A travelling portal has four upright posts, and their heads must stay square to each other. Please design the member that joins two heads along the direction of travel; there is one on each side.

The posts are 180 mm along travel and 120 mm across. Their facing sides are 1,420 mm apart. Two cross ties meet your member's inner side, 610 mm either way from its middle.

If the robot runs into its end buffers, the posts rack: allow 4 kN m of bending at each end. If the lift overruns, it pushes up on the underside with 4.25 kN at two points, each 22 mm from a post. The area is steamy and washed down. Quantity: 20 a year.

Racking sets the section, because the lift's push lands so close to the posts that it adds only 4.25 kN x 22 mm = 94 N m.

I use 304 hollow section, 120 x 80 x 4 mm, sawn square to 1,420 mm and welded between the posts. For vertical bending its modulus, with the rounded corners, is about 39,300 mm³, so 4 kN m gives 102 MPa, about half of what annealed 304 bears.

The 120 mm side lies flat and matches the posts' depth. The outer faces are then flush, with no ledge to hold water, and the cross ties meet a side 80 mm high.

Welding closes both ends. A 6 mm hole in the underside, at mid-length, lets hot air out during welding; facing down, it does not collect wash water.

The model, in OpenSCAD:

```openscad
// Top beam: z runs along the travel from the beam's middle, and y points up.

$fn = 96;

POST_X = 800;
POST_W = 180;
POST_IN = POST_X - POST_W / 2;
BEAM_W = 120;
BEAM_H = 80;
BEAM_WALL = 4;
VENT_D = 6;  // vents of closed tubes
eps = 0.01;

module rounded_rectangle(width, height, r) {
    offset(r = r)
        square([width - 2 * r, height - 2 * r], center = true);
}

module tube_section(width, height, wall) {
    difference() {
        rounded_rectangle(width, height, 2 * wall);
        rounded_rectangle(width - 2 * wall, height - 2 * wall, wall);
    }
}

width = BEAM_W;
height = BEAM_H;
wall = BEAM_WALL;
length = 2 * POST_IN;

difference() {
    linear_extrude(length, center = true)
        tube_section(width, height, wall);
    translate([0, -height / 2 - eps, 0])
        rotate([-90, 0, 0])
            cylinder(d = VENT_D, h = wall + 2 * eps);
}
```
